On a plate-cutting machine, a fume hood travels along each side of the table. It draws air out of the channels between the slats. This part is the hood's open face.

- The hood behind it is a welded box of 3 mm sheet, 700 mm long and 166 mm high at this face. Its top, bottom and two end edges need something to be welded to.
- The slats end 75 mm in front. They are 8 mm thick, 100 mm apart and 120 mm high, and their undersides are 39 mm above the hood's bottom.
- Air: about 800 m³/h, leaving the hood by a 119 mm hole in one end wall. Inside, the hood is 160 mm high, and tapers from 157 mm deep at that end to 34 mm at the other. If the face is blocked, suction can reach 2 kPa.
- Sparks and hot dust pass through.
- 40 a year.

Air should enter slowly and evenly over the full 700 mm, while the face still holds the box in shape. A flat 3 mm sheet of S235 holds the shape, and low slots in it spread the air; it matches the hood's sheet for welding and stands up to sparks. Laser cutting needs no tool for 40 a year.

Three slots of 206 x 20 mm give 0.0123 m² of opening, about a tenth more than the outlet hole. At 800 m³/h the air enters at about 18 m/s, against 20 m/s in the outlet. They lie from 73 to 93 mm above the hood's bottom, near the middle of the slats' height.

The slots are this low for an even draw. Behind the face the air reaches about 9 m/s at the outlet's end, and the openings need about twice that speed. Windows 122 mm high would let the air in at only 3 m/s, so the window next to the outlet would take most of it and the far one least. Across the slots the pressure drops by about 0.5 kPa, 2.7 times the 0.19 kPa that air at 18 m/s carries. Behind them the suction differs by less than 0.1 kPa from end to end, so their draws differ by about a tenth at most.

One sheet can't give both an even entry and a slow one, so the slow entry through the face is given up: channels that aren't drawn let their fume out, while fast slots only cost pressure. The air is fast only close to the slots. At the slats' ends, 75 mm in front, it moves at about 1.5 m/s. The fan must have the 0.5 kPa to spare at 800 m³/h.

The rim is 73 mm wide above and below and 25 mm at the ends, enough to weld to. Two 16 mm bars between the slots tie the long edges together, so that suction can't draw the hood's top and bottom toward each other at mid-length. Slot corners have a 4 mm radius.

CAD program (build123d, mm):

```python
"""Hood mouth."""

from build123d import *

CUT = Mode.SUBTRACT
EDGE_BREAK = 0.3  # ground by hand on cut sheet and sawn bar that is too big to tumble


def row(count, pitch, middle=0):
    """Evenly spaced places about a middle."""
    return [middle + (k - (count - 1) / 2) * pitch for k in range(count)]


HOOD_FRONT = -760
HOOD_REAR = -60
HOOD_LOW = 216
HOOD_TOP = 382


def span(x0, x1, y0, y1, r=0, mode=Mode.ADD):
    """A rectangle between limits, in the open sketch."""
    with Locations(((x0 + x1) / 2, (y0 + y1) / 2)):
        if r:
            RectangleRounded(abs(x1 - x0), abs(y1 - y0), r, mode=mode)
        else:
            Rectangle(abs(x1 - x0), abs(y1 - y0), mode=mode)


def cut_edges(sheet):
    """The edges of a flat or bent sheet's two sides, without small holes and openings."""
    meet, rest, edges = {}, list(sheet.faces()), []
    for face in rest:
        for edge in face.edges():
            meet.setdefault(edge, []).append(face)
    for _ in range(2):
        side = [max(rest, key=lambda f: f.area)]
        for face in side:
            for wire in face.wires():
                for edge in wire.edges():
                    beyond = next((f for f in meet[edge] if f != face), face)
                    if face.normal_at(edge @ 0.5).dot(beyond.normal_at(edge @ 0.5)) > 0.99:
                        side += [beyond] * (beyond not in side)
                    elif wire.length > 100 or wire == face.outer_wire():
                        edges.append(edge)
        rest = [face for face in rest if face not in side]
    return edges


def deburred(edges):
    """Breaks the cut edges of a piece that is too big to tumble."""
    def finish(make):
        def finished():
            piece = make()
            with BuildPart() as part:
                add(piece)
                chamfer(edges(part.part), EDGE_BREAK)
            return part.part
        finished.as_cut = make
        return finished
    return finish


HOOD_HALF = (HOOD_TOP - HOOD_LOW) / 2


@deburred(cut_edges)
def make_hood_mouth():
    """Faces the ends of the slats, with z = 0 toward them.

    x runs along the hood, with the outlet's end at -60; y = 0 is the hood's middle height, 83 above its bottom.
    """
    with BuildPart() as part:
        with BuildSketch():
            span(HOOD_FRONT, HOOD_REAR, -HOOD_HALF, HOOD_HALF)
            with Locations(*[(y, 0) for y in row(3, 222, (HOOD_FRONT + HOOD_REAR) / 2)]):
                RectangleRounded(206, 20, 4, mode=CUT)  # so low that the air enters twice as fast as it flows behind, and evenly
        extrude(amount=3)
    return part.part


result = make_hood_mouth()
```
